The motor magnet of a small vacuum pump sits on a hub, which turns with the shaft at 60,000 rpm. Heights are from the upper face of the lower bearing.

- Shaft: 8.99 mm across between the bearings.
- The hub fills the 90 mm between the bearings' inner rings, clamped by a nut with about 1.9 kN.
- Inner rings: faces 8.6 to 12.5 mm across below, 10.6 to 13.8 mm above. Keep off the outer rings, which begin at 13 and 14.3 mm.
- Magnet: a two-pole ring, 14.04 mm bore, 24 mm long, starting at 40 mm. It comes in a sleeve 19.6 mm across with a 1 mm lip beneath the magnet, slides on from above, is glued to the hub and needs a stop.
- Motor bore: 21 mm from 40 to 64 mm up; the windings just below leave 24 mm.
- Torque: 0.06 N m.
- Bending resonance must lie above 1,000 Hz.
- Backing vacuum; 1,000 a year.

Besides carrying the magnet, the hub has to stiffen a thin shaft. Its 14 mm outside and 9 mm bore give it (14⁴ − 9⁴) / 9⁴ = 4.9 times the shaft's own bending stiffness, and being clamped end to end it bends with the shaft.

It is turned from 430 stainless, which is magnetic, so the field has a path through the middle of the magnet. It also needs no plating in the vacuum.

A collar 19.6 mm across and 3 mm thick ends at 39 mm. The sleeve's lip rests on it, which puts the magnet at 40 mm. The collar is no wider than the sleeve.

Both ends are chamfered to 12 mm, so they press on the inner rings and stay clear of the outer ones. The smaller contact, 10.6 to 12 mm across, carries 1,900 / 24.9 = 76 MPa. With a friction of 0.1 it passes 1,900 × 0.1 × 0.00565 = 1.1 N m, far above the motor's torque, so no key is needed.

The model, in CadQuery:

```python
"""Magnet hub. Clamped between the inner rings by the nut; its faces carry about 18 times the 0.06 N m asked for."""

import cadquery as cq

EDGE = 0.5
RECESS_H = 7
COVER_H = 18
FLOOR_Z = 22
TOWER_H = 93
CORE_AT = 34
HUB_R, HUB_END_R = 7, 6  # the clamped hub stiffens the shaft, so that it whirls a fifth or more above full speed
CAN_R = 9.8
CAN_LIP = 1
COLLAR_H = 3
UPPER_BEARING, LOWER_BEARING = (10, 22, 6), (8, 22, 7)
HOLDER_H = 11
LIP_H = 2.8
LIFT = 0.2
SHAFT_R = 4.5
BASE_Z = COVER_H
TOWER_Z = BASE_Z + FLOOR_Z
CORE_Z = TOWER_Z + CORE_AT
RETAINER_Z = TOWER_Z + TOWER_H
SHAFT_Z = RETAINER_Z - (LIFT + LIP_H)
LOWER_HOLDER_Z = BASE_Z + RECESS_H
LOWER_BEARING_Z = LOWER_HOLDER_Z + (HOLDER_H - LOWER_BEARING[2]) / 2
UPPER_BEARING_Z = SHAFT_Z - UPPER_BEARING[2]
HUB_Z = LOWER_BEARING_Z + LOWER_BEARING[2]
COLLAR_Z = CORE_Z - CAN_LIP - COLLAR_H


length, collar = UPPER_BEARING_Z - HUB_Z, COLLAR_Z - HUB_Z

result = (
    cq.Workplane("XY")
    .circle(HUB_R)
    .extrude(length)
    .faces("<Z or >Z")
    .edges()
    .chamfer(HUB_R - HUB_END_R)
    .union(cq.Workplane("XY", origin=(0, 0, collar)).circle(CAN_R).extrude(COLLAR_H))
    .faces(">Z")
    .workplane()
    .hole(2 * SHAFT_R)
    .faces(">Z")
    .edges(cq.selectors.RadiusNthSelector(0))
    .chamfer(EDGE)
)
```
